One turn of this wheel is 1 µL on a pipette's counter: it shows ten digits and a 0.02 µL scale behind a window 8 mm wide, whose pointer ends 8.6 mm above the wheel's underside, the datum for all heights. A 9.4 mm sleeve, with flats 8.2 mm apart from 8.4 mm up, turns it without play; two opposed spring pawls at 9.6 to 11.1 mm, their noses 6.2 mm from the axis when free, must click 50 times a turn. Once a turn it moves an eight-tooth pinion of module 0.7, 9.8 mm off its axis, by a quarter turn, and otherwise locks it; the pinion has all its teeth up to 1.05 mm and every second one up to 2.2 mm, and its 2 mm axle runs on up past the drum. Seen from above with the pinion on +x, the window faces -y, the pawls press from +y and -y, and an anticlockwise turn is more volume. The room is 17.8 mm across and 11.5 mm high, the dial takes at most 40 N mm, and 40,000 wheels a year are steamed at 121 °C.

Three jobs stack up along one axis: carry, display and click. PEI bears the steam, and a two-plate mould parted on the drum forms all three; the digits are printed on.

At the bottom, two teeth move the pinion by two of its eight teeth, a quarter turn. From 1.2 to 2.3 mm a disc of 7.5 mm radius faces the pinion's long teeth, two of which rest on it and can't turn. A gap in the disc between the carry teeth lets a long tooth through. The carry teeth end on the same 7.5 mm radius, so no step can catch a resting tooth.

The drum is 17 mm across and 7 mm tall, for digits with 50 fine grooves above them.

The click ring on top has 50 notches, 0.2 mm deep, with floors at 6.5 mm radius, so the pawls stay pressed by 0.3 mm. The flanks rise at only about 26°, too flat for a pawl to hook in. Two keys in the bore wedge on the sleeve's flats by 0.04 mm each.

The model, in CadQuery:

```python
"""Tenths wheel."""

import math
import cadquery as cq

DRAFT = 0.55
LEAN = math.tan(math.radians(DRAFT))
LEAD_IN = 0.4
CLICKS = 50
GAP = 0.2
COUNTER_H = 28.2
WHEEL_PITCH = 7
CARRY_T = 1.2
LOCK_T = 1.1
LOCK_R = 7.5
DRUM_R = 8.5
TENTHS_DRUM_T = 7
CLICK_T = 2.1
CLICK_R = 6.7
ARBOR_D = 9.4
ARBOR_FLATS = 8.2
KEY_LENGTH = 3
CLICK_DEPTH = 0.2
MODULE = 0.7
WHEEL_TEETH = 20
DRUM_PARTING = CARRY_T + LOCK_T + 1.2
TENTHS_H = COUNTER_H + 2 * WHEEL_PITCH
CLICK_H = TENTHS_H + CARRY_T + LOCK_T + TENTHS_DRUM_T


def bore(d, z0, z1, lean=LEAN):
    """A core or stem with draft: d across at z0, wider toward z1."""
    h = abs(z1 - z0)
    return cq.Solid.makeCone(d / 2, d / 2 + lean * h, h, cq.Vector(0, 0, z0), cq.Vector(0, 0, z1 - z0))


def mouth(d, z, way, size=LEAD_IN):
    """A lead-in at z for a bore of d that runs on up (way 1) or down (-1)."""
    return bore(d + 2 * size, z, z + way * (size + GAP), -1)


def tooth(module, teeth, thickness, backlash):
    """One involute tooth of 20 degrees on +x, from the axis out."""
    pitch = module * teeth / 2
    base, tip = pitch * math.cos(math.radians(20)), pitch + 0.85 * module
    unwound = lambda r: math.tan(math.acos(base / r)) - math.acos(base / r)
    half = lambda r: (math.pi * module / 2 - backlash) / (2 * pitch) + unwound(pitch) - unwound(r)
    flank = [(r * math.cos(half(r)), r * math.sin(half(r))) for r in (base, pitch, tip)]
    other = [(x, -y) for x, y in flank]
    return (
        cq.Workplane("XY")
        .lineTo(*other[0])
        .threePointArc(other[1], other[2])
        .lineTo(*flank[2])
        .threePointArc(flank[1], flank[0])
        .close()
        .extrude(thickness)
    )


def gear(module, teeth, thickness, kept=None, turn=0, backlash=0.2):
    """A gear with the teeth numbered in kept, or all."""
    one = tooth(module, teeth, thickness, backlash)
    body = cq.Workplane("XY").circle(module * (teeth / 2 - 1.1)).extrude(thickness)
    for k in kept or range(teeth):
        body = body.union(one.rotate((0, 0, 0), (0, 0, 1), turn + k * 360 / teeth))
    return body


def counter_wheel(drum):
    """Carry teeth, locking disc and drum, as they stand just after a carry. The teeth end flush with the disc, on which the pinion rests."""
    step = 360 / WHEEL_TEETH
    teeth = gear(MODULE, WHEEL_TEETH, CARRY_T + LOCK_T, (0, 1), step / 2).intersect(
        cq.Workplane("XY").circle(LOCK_R).extrude(CARRY_T + LOCK_T)
    )
    notch = (
        cq.Workplane("XY", origin=(0, 0, CARRY_T))
        .polyline([(0, 0)] + [(9 * math.cos(math.radians(a)), 9 * math.sin(math.radians(a))) for a in (step / 2, 1.5 * step)])
        .close()
        .extrude(LOCK_T)
    )
    disc = cq.Workplane("XY", origin=(0, 0, CARRY_T)).circle(LOCK_R).extrude(LOCK_T).cut(notch)
    wheel = teeth.union(disc)
    for h in (0, drum):
        wheel = wheel.union(bore(2 * DRUM_R, DRUM_PARTING, CARRY_T + LOCK_T + h, lean=-LEAN))
    return wheel


ring = CLICK_H - TENTHS_H

# fine scale
scale = (
    cq.Workplane("XY", origin=(0, 0, ring))
    .polarArray(DRUM_R, -90, 360, CLICKS)
    .rect(0.65, 0.4)
    .extrude(-2.5, taper=DRAFT, combine=False)
)

# click ring, with flanks too flat for a pawl to hook in
clicks = []
for k in range(2 * CLICKS):
    r, a = CLICK_R - CLICK_DEPTH * (1 - k % 2), math.radians(90 + k * 180 / CLICKS)
    clicks.append((r * math.cos(a), r * math.sin(a)))
click_ring = cq.Workplane("XY", origin=(0, 0, ring)).polyline(clicks).close().extrude(CLICK_T, taper=DRAFT)

# two keys that wedge on the drive sleeve's flats
keys = (
    cq.Workplane("XY", origin=(0, 0, ring + CLICK_T))
    .polarArray(ARBOR_FLATS / 2 - 0.04 + 1.4 / 2, 90, 360, 2)
    .rect(1.4, 6)
    .extrude(-KEY_LENGTH, taper=DRAFT, combine=False)
)

result = (
    counter_wheel(TENTHS_DRUM_T)
    .cut(scale)
    .union(click_ring)
    .cut(bore(ARBOR_D + 0.1, ring + CLICK_T, 0))
    .cut(mouth(ARBOR_D + 0.3, 0, 1))
    .union(keys)
)
```
